A robot mower has two of these beams, front and rear, so 4,000 a year. Each carries two steered legs and hangs on a pivot along the mower. The datum is the pivot's centre.

- Pivot: a 12 mm pin in fork cheeks 54 mm apart, with two flanged bushes, 14 mm outside, flange 20 × 1.
- Legs, 168 mm to each side: a sleeve 41.92 across and 34 long slides 5 mm down from a plate at +24. Below it sits a 35 × 7 seal.
- The plate has M4 screws and a 4 mm dowel at each end. One more M4, 25.5 mm outboard of each leg's axis, holds the steering stop. Steering gearboxes, 40 × 58 × 33, hang from it, centred at ±107.5; their motors, 32 thick, reach in to ±24. A cover seals the same face.
- The fork has pads at ±51, −27. The front beam rocks 3° and stops there; the rear one is bolted to them with M5, through 3 mm spacers.

Worst load: 370 N up at each leg. Mud and water outside, electronics inside.

Gearboxes hang 33 mm deep and must stay dry, so the beam is an open trough, 38 mm high and 34.5 mm deep inside, closed from above. That leaves 1.5 mm under them. At 4,000 a year that suits die-cast A380 with 3.5 mm walls. It is waisted to 52 mm in the middle and widens to round ends.

At the pivot, 370 N × 168 mm gives 62 N m. The section there has a modulus of about 2,500 mm³, so it sees some 25 MPa, far below yield. A tunnel open from below takes the bushes, so the pivot never breaks into the dry room.

Each tower is bored to 42 mm, down to a floor at −15, which gives the sleeve its 5 mm. A groove cast down the bore lets air out from under it; trapped air would slow the drop. Below the floor a cone surrounds the seal.

Pads 12 mm across stand 3 mm above the fork's. Their outer edge is 57 mm out, so they touch at 3°. Top face, tower bores, dowel holes and M4 threads are cut in one set-up, so the towers stay true to the plate.

CAD program (FreeCAD, mm):

```python
"""Axle beam. z counts from the ground, so the pivot's centre, the brief's datum, is at z = 190; y runs along the beam."""

import FreeCAD as App
import Part
from FreeCAD import Vector
from math import atan2, cos, degrees, hypot, radians, sin, tan

HALF_BASE = 168  # from the pivot to each leg's steering axis
PIVOT_Z = 190
LEAST_DRAFT = 0.55
PRESS = 0.02  # undersize of a seat in metal
FORK_GAP = 54
ROCK_PAD_Y, ROCK_PAD_D, ROCK_PAD_Z, ROCK_GAP = 51, 12, 163, 3
BEAM_HALF, BEAM_END_R, BEAM_WAIST, BEAM_FLARE, BEAM_LOW, BEAM_TOP, BEAM_WALL = 26, 41, 90, 114, 176, 214, 3.5
BUSH_D = 14
TOWER_LOW = 167.5
TOWER_FLOOR = 175
TOWER_BORE = 42
TOWER_FOOT_D, TOWER_FOOT_LEAN = 43, 25  # the cone round the seal and the bore's floor
VENT_W, VENT_DEEP, VENT_CORNER, VENT_DRAFT = 5, 2.5, 2, 1.5  # a groove down each bore lets the air out from under the sinking sleeve
SEAL_OD = 35
TOWER_SCREW_R = 28
PLATE_SCREW_Y = 13
DOWEL_D = 4
DOWEL_DEEP = 8
LIMIT_R = 25.5
COVER_EARS = [(30, 45), (32, 200)]


def slope(angle):
    return tan(radians(angle))


def both(points):
    """Each point and its mirror images in x and y."""
    return sorted({(sx * x + 0, sy * y + 0) for x, y in points for sx in (-1, 1) for sy in (-1, 1)})


def circle_of(radius, count, start=45):
    return [(radius * cos(radians(start + 360 * k / count)), radius * sin(radians(start + 360 * k / count))) for k in range(count)]


def outline(corners, z):
    """A closed wire at height z; each corner's third number is its radius."""
    points = [Vector(x, y, z) for x, y, _ in corners]
    starts, ends, arcs = [], [], []
    for i, (_, _, radius) in enumerate(corners):
        point = points[i]
        back = (points[i - 1] - point).normalize()
        ahead = (points[(i + 1) % len(points)] - point).normalize()
        half = back.getAngle(ahead) / 2
        reach = radius / tan(half)
        starts.append(point + back * reach)
        ends.append(point + ahead * reach)
        if radius:
            middle = point + (back + ahead).normalize() * (radius / sin(half) - radius)
            arcs.append(Part.Arc(starts[i], middle, ends[i]).toShape())
        else:
            arcs.append(None)
    edges = []
    for i, arc in enumerate(arcs):
        edges.append(Part.LineSegment(ends[i - 1], starts[i]).toShape())
        if arc:
            edges.append(arc)
    return Part.Wire(edges)


def oblong(length, width, radius=0, x=0):
    """A rectangle's plan: gives its corners when grown on all sides."""
    def plan(grow):
        a, b = length / 2 + grow, width / 2 + grow
        r = radius + grow if radius else 0
        return [(x - a, -b, r), (x + a, -b, r), (x + a, b, r), (x - a, b, r)]
    return plan


def prism(plan, z0, z1, draft):
    """The plan at z0, drawn to z1 and narrowing by the draft."""
    shrink = abs(z1 - z0) * slope(draft)
    return Part.makeLoft([outline(plan(0), z0), outline(plan(-shrink), z1)], True, True)


def turned(*corners):
    """A radius-height profile, revolved about z."""
    points = [Vector(r, 0, z) for r, z in corners]
    return Part.Face(Part.makePolygon(points + points[:1])).revolve(Vector(0, 0, 0), Vector(0, 0, 1), 360)


def pins(points, z0, z1, d, draft=0):
    """Round posts or holes, d across at z1 and widening by the draft towards z0."""
    height, way = abs(z1 - z0), Vector(0, 0, 1 if z1 > z0 else -1)
    if draft:
        return [Part.makeCone(d / 2 + height * slope(draft), d / 2, height, Vector(x, y, z0), way) for x, y in points]
    return [Part.makeCylinder(d / 2, height, Vector(x, y, z0), way) for x, y in points]


def web(a, b, z0, z1, thick=1.6, draft=LEAST_DRAFT):
    """A drafted rib from a to b, rooted at z0, this thick at its free edge z1."""
    root = thick / 2 + abs(z1 - z0) * slope(draft)
    dx, dy = b[0] - a[0], b[1] - a[1]
    rib = prism(oblong(hypot(dx, dy), 2 * root), z0, z1, draft)
    rib.rotate(Vector(0, 0, 0), Vector(0, 0, 1), degrees(atan2(dy, dx)))
    return rib.translated(Vector((a[0] + b[0]) / 2, (a[1] + b[1]) / 2, 0))


def rounded_block(grow, z0, z1, edge, draft):
    """A drafted block on the beam's plan whose edge at z1 is rounded."""
    block = prism(lambda more: beam_plan(grow + more), z0, z1, draft)
    rim = [e for e in block.Edges if all(abs(v.Z - z1) < 1e-4 for v in e.Vertexes)]
    return block.makeFillet(edge, rim)


TOWERS = both([(0, HALF_BASE)])
TOWER_SCREWS = [(x, y + t) for _, t in TOWERS for x, y in circle_of(TOWER_SCREW_R, 4)]
PLATE_SCREWS = TOWER_SCREWS + both([(0, PLATE_SCREW_Y)])
ROCK_PADS = both([(0, ROCK_PAD_Y)])
BEAM_TAPS = PLATE_SCREWS + both([(0, HALF_BASE + LIMIT_R)])
DOWELS = [(s * TOWER_SCREW_R, s * HALF_BASE) for s in (-1, 1)]
FORK_TOP = PIVOT_Z + 12
BUSH_FACE = FORK_GAP / 2 - 1.1
BUSH_SEAT_D = 21


def pivot_hole(d, x0, x1):
    return Part.makeCylinder(d / 2, x1 - x0, Vector(x0, 0, PIVOT_Z), Vector(1, 0, 0))


def beam_plan(grow):
    """Waisted between two round ends."""
    waist, end, lean = BEAM_HALF + grow, BEAM_END_R + grow, grow * (hypot(BEAM_FLARE - BEAM_WAIST, BEAM_END_R - BEAM_HALF) - BEAM_FLARE + BEAM_WAIST) / (BEAM_END_R - BEAM_HALF)
    quarter = [(waist, BEAM_WAIST - lean, 16 - grow), (end, BEAM_FLARE - lean, 16 + grow), (end, HALF_BASE + end, end - 3)]
    side = [(x, -y, r) for x, y, r in quarter[::-1]] + quarter
    return side + [(-x, y, r) for x, y, r in side[::-1]]


def beam_room(wall=BEAM_WALL):
    return rounded_block(-wall, BEAM_TOP + 0.5, BEAM_LOW + wall, 5 - wall, 1)


def tower_core():
    """Each core carries a rib for the vent, on the side where the dowel's web backs the wall."""
    core = turned((0, 160), (SEAL_OD / 2 - 1, 160), (SEAL_OD / 2 - 0.4, TOWER_FLOOR + 0.5), (TOWER_BORE / 2 - 1.3, TOWER_FLOOR + 0.5),
                  (TOWER_BORE / 2 - 0.3, BEAM_TOP + 2), (0, BEAM_TOP + 2))
    vent = prism(oblong(4 * VENT_DEEP, VENT_W, VENT_CORNER, TOWER_BORE / 2 - VENT_DEEP), BEAM_TOP + 2, TOWER_FLOOR + 0.5, VENT_DRAFT)
    first = core.fuse(vent).translated(Vector(0, HALF_BASE, 0))
    second = first.copy()
    second.rotate(Vector(0, 0, 0), Vector(0, 0, 1), 180)
    return [first, second]


def beam_casting():
    top, floor = BEAM_TOP + 0.5, BEAM_LOW + BEAM_WALL
    beam = rounded_block(0, top, BEAM_LOW, 5, 1)
    beam = beam.multiFuse(pins(both(COVER_EARS), top, BEAM_TOP - 8, 9.5, 2)).removeSplitter()
    beam = beam.multiFuse(pins(TOWERS, BEAM_LOW + 1, TOWER_LOW, TOWER_FOOT_D, TOWER_FOOT_LEAN)
                          + pins(ROCK_PADS, BEAM_LOW + 1, ROCK_PAD_Z + ROCK_GAP, ROCK_PAD_D, 2)).removeSplitter()
    beam = beam.multiFuse([prism(oblong(6, 26, 2, s * (BEAM_HALF - 2.2)), top, BEAM_LOW + 2, 0.75) for s in (-1, 1)]).removeSplitter()  # stock for the bushes' seats
    beam = beam.cut(beam_room()).removeSplitter()
    beam = beam.multiFuse(pins(TOWERS, floor - 1, top, TOWER_BORE + 7, 1) + pins(BEAM_TAPS + DOWELS, floor - 1, top, 7.5, 1)).removeSplitter()
    beam = beam.multiFuse([web((x * 0.8, t + y * 0.8), (x, t + y), floor - 1, top, 7.2) for _, t in TOWERS for x, y in circle_of(TOWER_SCREW_R, 4)]).removeSplitter()
    beam = beam.multiFuse([web((x * 0.8, y), (x, y), floor - 1, top, 7.2) for x, y in DOWELS]).removeSplitter()
    beam = beam.fuse(prism(oblong(2 * BEAM_HALF - 4, 23), floor - 1, FORK_TOP, 1.5)).removeSplitter()  # a tunnel, open below, keeps the pivot out of the sealed room
    beam = beam.cut(prism(oblong(34, 16.5, 1.5), BEAM_LOW, FORK_TOP - BEAM_WALL, 1.5))
    beam = beam.cut(tower_core() + pins(BEAM_TAPS + DOWELS, top, top - 8, 2.5, 2) + pins(ROCK_PADS, ROCK_PAD_Z + ROCK_GAP, BEAM_LOW + 0.5, 3.2, 2))
    return beam.removeSplitter()


beam = beam_casting()
beam = beam.cut(Part.makeBox(120, 460, 2, Vector(-60, -230, BEAM_TOP)))
beam = beam.cut(pins(TOWERS, BEAM_TOP, TOWER_FLOOR, TOWER_BORE) + pins(TOWERS, TOWER_FLOOR, 160, SEAL_OD))  # bearing sleeve, seal 25 x 35
beam = beam.cut(pins(DOWELS, BEAM_TOP, BEAM_TOP - DOWEL_DEEP, DOWEL_D - PRESS) + pins(DOWELS, BEAM_TOP, BEAM_TOP - DOWEL_DEEP - 1, DOWEL_D - 0.2))
beam = beam.cut([turned((0, BEAM_TOP - 0.5), (TOWER_BORE / 2, BEAM_TOP - 0.5), (TOWER_BORE / 2 + 0.5, BEAM_TOP), (0, BEAM_TOP)).translated(Vector(x, y, 0)) for x, y in TOWERS])
beam = beam.cut(pins(BEAM_TAPS, BEAM_TOP, BEAM_TOP - 9, 4) + pins(BEAM_TAPS, BEAM_TOP, BEAM_TOP - 11, 3.3) + pins(both(COVER_EARS), BEAM_TOP, BEAM_TOP - 8, 4))
beam = beam.cut(pins(ROCK_PADS, ROCK_PAD_Z + ROCK_GAP, BEAM_LOW - 0.5, 5) + pins(ROCK_PADS, ROCK_PAD_Z + ROCK_GAP, BEAM_LOW + 1.5, 4.2))
beam = beam.cut([pivot_hole(BUSH_D, -40, 40), pivot_hole(BUSH_SEAT_D, BUSH_FACE, 40), pivot_hole(BUSH_SEAT_D, -40, -BUSH_FACE)])

result = beam.removeSplitter()
Part.show(result)
```
